The drum is the running surface of a throwable robot's wheel: a rubber track is stretched round it, and the wheel crushes when the robot lands.

Datum: the track's middle plane, wheel axis as z; mm.
- Track: 50 wide, running on a radius of 56; about 90 N in each span. The track is driven by friction alone.
- Track's guide: 4.3 high; its side ribs are 7.2 wide at the belt and 5.6 at their tips, 4.0 deep.
- Two side shells enter the drum's ends, each with a rim 3 long, which tapers from 54.95 radius at the drum's end to 54.75 at its tip. They stop against the ends at z = ±24.
- Foam fills the inside and takes the crushing; the drum must fold with it and spring back.
- Landing: 5.2 kN at the floor, and about 6.4 kN at -40 °C.
- Mud and water must stay out of the foam.
- 1,200 a year.

The drum has to flex like a tyre while the foam does the work, so it is a thin skin of cold-flexible TPU. Injection moulding suits 1,200 a year and a wall of about 1 mm.

It is 48 wide with a smooth outside of 56 radius. The last 2.5 mm at each end taper by 0.3.

The guide runs in a groove 4.8 deep, which leaves 0.5 under it, so the belt and not the guide carries the load. The groove is 8.3 wide at its mouth and 6 at its floor, about 0.4 clear of the guide's tips on each side. Its sloping flanks centre the track and let the mould draw away sideways.

Inside, the wall follows the groove as a ridge, so that no thick section sinks or stays stiff. The bore, 55 in radius at the ends and slightly less further in, gives the side shells' rims room for adhesive all round: 0.05 at the drum's ends and about 0.2 at the rims' tips.

CAD program (CadQuery, mm):

```python
"""Wheel drum."""

import cadquery as cq

DRUM_R = 56
DRUM_HALF = 24
GROOVE_R, GROOVE_MOUTH, GROOVE_FLOOR = 51.2, 8.3, 6
SKIN, ROOT_R = 1, 0.6  # the wheel's wall
DRUM_BORE_R = DRUM_R - SKIN

RIDGE = [(GROOVE_R - SKIN - 0.1, GROOVE_FLOOR / 2 + 0.8), (DRUM_BORE_R - 0.2, GROOVE_MOUTH / 2 + 0.8)]  # the groove's back, inside the drum

half = [
    (GROOVE_R, GROOVE_FLOOR / 2),
    (DRUM_R, GROOVE_MOUTH / 2),
    (DRUM_R, DRUM_HALF - 2.5),
    (DRUM_R - 0.3, DRUM_HALF),
    (DRUM_BORE_R, DRUM_HALF),
    RIDGE[1],
    RIDGE[0],
]
drum = (
    cq.Workplane("XZ")
    .polyline(half + [(RIDGE[0][0] - 0.1, 0)] + [(r, -z) for r, z in reversed(half)])
    .close()
    .revolve(360, (0, 0), (0, 1))
)

# the corners of the groove's floor and the roots of the ridge
rounded = (GROOVE_R, RIDGE[1][0])
drum = (
    drum.edges("%CIRCLE")
    .filter(lambda e: any(abs(e.radius() - r) < 0.01 for r in rounded))
    .fillet(ROOT_R)
)

result = drum
```
